A 16 kN gas spring balances a robot's arm, and its barrel needs a head that swings through about 30° on a 25 mm pin between two cheeks 91 mm apart. Two bronze bushes, 32 mm outside and 30 mm long, run on the pin; the barrel ends in a foot 70 mm across, with its charging valve facing up 8 mm from the end face. The spring has to close to 325 mm between its pins, so the barrel may begin no more than 30 mm ahead of the pin's axis, and it is charged only after it has been pinned in place. 400 a year, in a dry hall.

Length is what this head must save. I sink the barrel's foot 44 mm deep into a round pocket whose floor lies 24 mm ahead of the pin, so the joint between head and barrel adds nothing to the spring.

The head is milled from a 6061-T6 block. It is 86 mm wide, which leaves 2.5 mm to each cheek, and 84 mm high, which leaves 7 mm of wall above and below the pocket and 8 mm at its sides. The back is rounded to swing in the bracket.

A 32 mm bore runs right through and takes one bush from each end. They carry 16,000 / (25 × 60) = 10.7 MPa. The spring's push seats the barrel by itself, so one M6 set screw from below is enough to keep it from turning. A 14 mm window in the top lies over the charging valve.

The model, in OpenSCAD:

```openscad
// Spring head.

$fn = 192;
eps = 0.01;

LEAD_IN = 0.8;

SPRING_HEAD_L = 68;
SPRING_HEAD_W = 86;
SPRING_HEAD_H = 84;
BUSH_D = 32;
BACK = 40;    // from the pin to the rounded end, and the radius there
CORNER = 3;
BARREL_FOOT = 24;
FOOT_D = 70;
WALL = (SPRING_HEAD_H - FOOT_D) / 2;
TAP_D = 6;
TAP_X = 50;
CHARGE_X = BARREL_FOOT + 8;  // the M6 charging valve in the barrel's foot faces up, under a window of the head
CHARGE_D = 14;

// The side view: x along the head, y up.
module outline() {
    hull()
        for (side = [-1, 1]) {
            translate([0, side * (SPRING_HEAD_H / 2 - BACK)])
                circle(r = BACK);
            translate([SPRING_HEAD_L - CORNER, side * (SPRING_HEAD_H / 2 - CORNER)])
                circle(r = CORNER);
        }
}

// A seat with a lead-in, open towards +X.
module barrel_pocket() {
    translate([BARREL_FOOT, 0, 0])
        rotate([0, 90, 0])
            cylinder(d = FOOT_D, h = SPRING_HEAD_L - BARREL_FOOT + eps);
    translate([SPRING_HEAD_L - 2 * LEAD_IN, 0, 0])
        rotate([0, 90, 0])
            cylinder(r1 = FOOT_D / 2 - LEAD_IN, r2 = FOOT_D / 2 + LEAD_IN + eps, h = 2 * LEAD_IN + eps);
}

difference() {
    rotate([90, 0, 0])
        linear_extrude(SPRING_HEAD_W, center = true)
            difference() {
                outline();
                circle(d = BUSH_D);
            }

    barrel_pocket();

    // M6 thread at its major diameter, through the lower wall
    translate([TAP_X, 0, -SPRING_HEAD_H / 2 - eps])
        cylinder(d = TAP_D, h = WALL + 2 + eps);

    // charging window, through the upper wall
    translate([CHARGE_X, 0, SPRING_HEAD_H / 2 - WALL - 2])
        cylinder(d = CHARGE_D, h = WALL + 2 + eps);
}
```
